We need the skirt round the front of a cleaning robot, from the bumper up to the frame's rim. It takes kicks, trolleys and splashes, and holds sensors. x from the centre plane, y rearward, z from the floor.

It rests on the bumper at z 107.75, with M6 screws from below at x ±62, y -388 and x ±208, y -262. The bumper's end slants from y -184 at its top to y -166 at its foot, and behind it the skirt comes down over a frame plate whose top is at z 82.35. The rim above starts at z 305, radius 228 about y -150. A front panel goes on from the front, x ±158. At the rear, fenders cover its edge out to radius 158 about y 145, z 124.

A scanner of 38 diameter and 45 height stands on it at x 0, y -380, z 150, and must see at least 200 degrees. Two sonars sit at z 216, facing 51 degrees to each side, corner lamps at x ±227, z 214, and a proximity sensor at x -72, z 192. All have 12 mm stems. Below the scanner, a snap-in service cover needs a window of 76 x 18 in the nose, at z 129.

The frame inside reaches x ±173. Its front end runs to y -310 below z 136 and to y -256 above, and a sensor box to y -278 below z 228. The box has a beeper, which needs a 9 mm hole at z 198, 39 degrees round the nose toward -x. A brush deck, x ±234 and y -205 to 35, rises inside the skirt to z 105. Keep within x ±255 and y -435. 150 a year.

A tough skin half a metre wide, at 150 a year, calls for rotational moulding in HDPE: the mould is cheap and the material springs back from knocks. The process likes closed bodies, so it is moulded closed with a 4 mm wall and corners of 8 mm or more, then routed open at the top, underneath and at the wheels, and drilled.

The main feature is a slot round the nose, z 150 to 274. Its floor carries the scanner, and its back wall, radius 208 and flattened at y -322, carries the sonars and the proximity sensor. The slot runs out to both flanks on a ramp, where the lamps sit, and the scanner sees about 230 degrees.

With a parallel floor and ceiling, the polyethylene would shrink onto the tongue of the mould between them, with no draft to release it. So the ceiling rises toward the front by 2 degrees: it is at z 274 over the flattened wall, 270 at the flanks and 275 beside the front panel. The floor stays level for the scanner.

The frame's front corners, at x ±173 and y -256, stand only 1.4 mm behind the slot's back wall, and a moulding of this size varies by about 2 mm. So the frame's designer is asked to cut its front edges back 3 mm there, to y -253, which leaves 3.2 mm.

The top edge is at z 303, 2 mm under the rim, and is notched 1 mm wider a side than the front panel. At the wheels the edge is cut to radius 152, so the fenders overlap it by 6 mm.

Polyethylene holds threads badly, so flanged M6 inserts sit in 9 mm holes at the four screws.

The part in CadQuery (millimetres):

```python
"""Shroud."""

import math
import cadquery as cq

SIDES = (-1, 1)  # right, left
THICK = 6.35
CLEAR = {3: 3.4, 4: 4.5, 5: 5.5, 6: 6.6, 8: 9, 10: 11, 12: 12.5}  # clearance holes by thread
INSERT_D = 9


def sin(degrees):
    return math.sin(math.radians(degrees))


def cos(degrees):
    return math.cos(math.radians(degrees))


def tan(degrees):
    return math.tan(math.radians(degrees))


def on(point, way=(0, 0, 1)):
    """A place at a point, with its z along a way."""
    return cq.Plane(origin=point, normal=way)


def round_nose(centre_y, radius, angle, z):
    """A place on an upright cylinder, an angle away from the nose; z points outward."""
    return on((radius * sin(angle), centre_y - radius * cos(angle), z), (sin(angle), -cos(angle), 0))


def pair(half):
    """The corners of a symmetric outline, from those of its +x half."""
    return half + [(-p[0], *p[1:]) for p in half[::-1] if p[0]]


def outline(corners):
    """A closed wire from corners (u, v) or (u, v, radius)."""
    wire = cq.Wire.makePolygon([cq.Vector(p[0], p[1], 0) for p in corners], close=True)
    for u, v, *radius in corners:
        if radius:
            corner = min(wire.Vertices(), key=lambda p: math.hypot(p.X - u, p.Y - v))
            wire = wire.fillet2D(radius[0], [corner])
    return wire


def plan(z, nose_y, nose_r, turn, half, back, inset=0):
    """A plan view: a round nose over twice `turn` degrees, crowned flanks that widen to `half`, a straight back."""
    nose_r, half, back = nose_r - inset, half - inset, back - inset
    x, y = nose_r * sin(turn), nose_y - nose_r * cos(turn)
    crown = (half - x) / (1 - sin(turn))
    widest = y + crown * cos(turn)
    return (
        cq.Workplane("XY", origin=(0, 0, z))
        .moveTo(-x, y)
        .threePointArc((0, nose_y - nose_r), (x, y))
        .radiusArc((half, widest), -crown)
        .lineTo(half, back)
        .lineTo(-half, back)
        .lineTo(-half, widest)
        .radiusArc((-x, y), -crown)
        .close()
        .val()
    )


def laid(wire, plane="XY", origin=(0, 0, 0)):
    """A wire laid on a plane as a face, ready to extrude."""
    return cq.Workplane(plane, origin=origin).placeSketch(cq.Sketch().face(wire))


def creases(part):
    """The edges at which faces meet at an angle."""
    found = []
    for edge in part.edges().vals():
        faces = edge.ancestors(part.val(), "Face").Faces()
        if len(faces) == 2:
            middle = edge.positionAt(0.5)
            angle = faces[0].normalAt(middle).getAngle(faces[1].normalAt(middle))
            if math.degrees(angle) > 3:
                found.append(edge)
    return found


def inside(wire, inset):
    """An outline drawn in all round."""
    return wire.offset2D(-inset)[0] if inset else wire


NOSE_Y = -150
SHROUD_Z, SHROUD_HALF, SHROUD_WALL, SHROUD_END = 303, 250, 4, 40
SHROUD_ROWS = [(70, -76, 350, 32), (320, -137, 260, 32)]  # height; centre, radius and half angle of the nose, which is squarer at the foot
SLOT_FLOOR, SLOT_CEILING, SLOT_R, SLOT_FLAT = 150, 274, 208, -322
SLOT_DRAFT = 2  # the ceiling rises toward the front, so that the mould's tongue draws out; its height is given at the flattened wall
RAMP_FROM, RAMP, LAMP_RUN = 60, 62, 53  # the slot runs out to the flank from this angle round the nose
PANEL_HALF = 158
LEDGE = 14
SONARS = [round_nose(NOSE_Y, SLOT_R, s * 51, 216) for s in SIDES]
CORNER_LAMPS = [
    on(
        (s * (SLOT_R * sin(RAMP_FROM) + LAMP_RUN * sin(RAMP)), NOSE_Y - SLOT_R * cos(RAMP_FROM) + LAMP_RUN * cos(RAMP), 214),
        (s * cos(RAMP), -sin(RAMP), 0),
    )
    for s in SIDES
]
NEAR_SENSOR, SOUND_HOLE = on((-72, SLOT_FLAT, 192), (0, -1, 0)), round_nose(NOSE_Y, SLOT_R, -39, 198)
LOW_LIDAR = on((0, -380, SLOT_FLOOR))
SENSOR_STEMS = [*SONARS, *CORNER_LAMPS, NEAR_SENSOR, LOW_LIDAR]
SERVICE_Z, SERVICE_WINDOW = 129, (76, 18)
SHROUD_FLOOR = [(178, -368, 60), (178, -196), (238, -196, 7), (238, 200)]  # opening underneath
CASTOR_TOP = 76
BUMPER_Z = CASTOR_TOP + THICK
BUMPER_H = 25.4
BUMPER_END = -184
FLARE_AT = (145, 124)
FLARE_R = 158
SHROUD_INSERTS = [on((s * x, y, BUMPER_Z + BUMPER_H), (0, 0, -1)) for s in SIDES for x, y in ((62, -388), (208, -262))]
SHROUD_HOLES = [(SHROUD_INSERTS, INSERT_D), (SENSOR_STEMS, CLEAR[12]), ([SOUND_HOLE], 9)]


def slot_core():
    """What the scanner slot leaves standing, in plan: a flattened nose, and a ramp out to each flank."""
    radius, flat = SLOT_R, SLOT_FLAT
    shoulder = (math.sqrt(radius ** 2 - (flat - NOSE_Y) ** 2), flat)
    foot = (radius * sin(RAMP_FROM), NOSE_Y - radius * cos(RAMP_FROM))
    toe = (foot[0] + 130 * sin(RAMP), foot[1] + 130 * cos(RAMP))
    core = (
        cq.Workplane("XY")
        .moveTo(-shoulder[0], flat)
        .lineTo(*shoulder)
        .radiusArc(foot, -radius)
        .lineTo(*toe)
        .lineTo(toe[0], 0)
        .lineTo(-toe[0], 0)
        .lineTo(-toe[0], toe[1])
        .lineTo(-foot[0], foot[1])
        .radiusArc((-shoulder[0], flat), -radius)
        .close()
        .val()
    )
    # shoulders and feet
    return core.fillet2D(30, [v for v in core.Vertices() if v.Y < foot[1] + 1])


def shroud_drum(inset=0):
    rows = [plan(*row, SHROUD_HALF, 250, inset=inset) for row in SHROUD_ROWS]
    return cq.Workplane(obj=cq.Solid.makeLoft(rows, True))


def shroud_slot(inset=0):
    ceiling = [(y, SLOT_CEILING + inset + (SLOT_FLAT - y) * tan(SLOT_DRAFT)) for y in (-130, -500)]
    return (
        cq.Workplane("YZ")
        .polyline([(-500, SLOT_FLOOR - inset), (-130, SLOT_FLOOR - inset), *ceiling])
        .close()
        .extrude(320, both=True)
        .cut(laid(inside(slot_core(), inset)).extrude(400))
        .edges("not |Z")
        .edges(cq.selectors.BoxSelector((-270, -400, 0), (270, -145, 400)))
        .fillet(12 + inset)
    )


def shroud_body(inset=0):
    nose_z = BUMPER_Z + BUMPER_H
    side = outline([
        (-500, nose_z),
        (BUMPER_END + 8, nose_z, 10),
        (BUMPER_END + 26, BUMPER_Z + 1, 14),
        (140, BUMPER_Z + 1, 16),
        (140, SHROUD_Z, 16),
        (-500, SHROUD_Z),
    ])
    body = (
        shroud_drum(inset)
        .intersect(laid(inside(side, inset), "YZ").extrude(300, both=True))
        .cut(shroud_slot(inset))
    )
    for rim in cq.Wire.combine(creases(body)):
        body = body.newObject(rim.Edges()).fillet(8 - inset)
    return body


def panel_gap():
    """Where the shroud's upper lip is cut away for the front panel."""
    z = SLOT_CEILING - 8
    return (
        cq.Workplane("XY", origin=(0, -450, z))
        .box(2 * (PANEL_HALF + 1), 200, 320 - z, centered=(True, False, False))
        .cut(laid(inside(slot_core(), -LEDGE)).extrude(400))
        .edges("|Z")
        .edges(">Y")
        .fillet(4)
    )


def shroud_top_opening():
    z = SLOT_CEILING + 10
    radius, half = SLOT_R + LEDGE, PANEL_HALF + 1
    y = NOSE_Y - math.sqrt(radius ** 2 - half ** 2)
    return (
        cq.Workplane("XY", origin=(0, 0, z))
        .moveTo(half, -450)
        .lineTo(half, y)
        .radiusArc((radius, NOSE_Y), -radius)
        .lineTo(radius, 200)
        .lineTo(-radius, 200)
        .lineTo(-radius, NOSE_Y)
        .radiusArc((-half, y), -radius)
        .lineTo(-half, -450)
        .close()
        .extrude(320 - z)
    )


def wheel_arch():
    """What is cut off the shroud's tail."""
    y, z = FLARE_AT
    radius = FLARE_R - 6
    return (
        cq.Workplane("YZ")
        .moveTo(y - radius, 40)
        .lineTo(330, 40)
        .lineTo(330, 340)
        .lineTo(SHROUD_END, 340)
        .lineTo(SHROUD_END, z + math.sqrt(radius ** 2 - (y - SHROUD_END) ** 2))
        .radiusArc((y - radius, z), -radius)
        .close()
        .extrude(300, both=True)
    )


def service_window():
    return cq.Workplane("XZ", origin=(0, -405, SERVICE_Z)).rect(*SERVICE_WINDOW).extrude(45).edges("|Y").fillet(7)


shroud = (
    shroud_body()
    .cut(shroud_body(SHROUD_WALL))
    .cut(wheel_arch())
    .cut(shroud_top_opening())
    .cut(panel_gap())
    .cut(laid(outline(pair(SHROUD_FLOOR)), origin=(0, 0, 60)).extrude(118 - 60))
    .cut(service_window())
)
for places, d in SHROUD_HOLES:
    for at in places:
        shroud = shroud.cut(cq.Workplane(at).workplane(offset=-7).circle(d / 2).extrude(8))

result = shroud
```
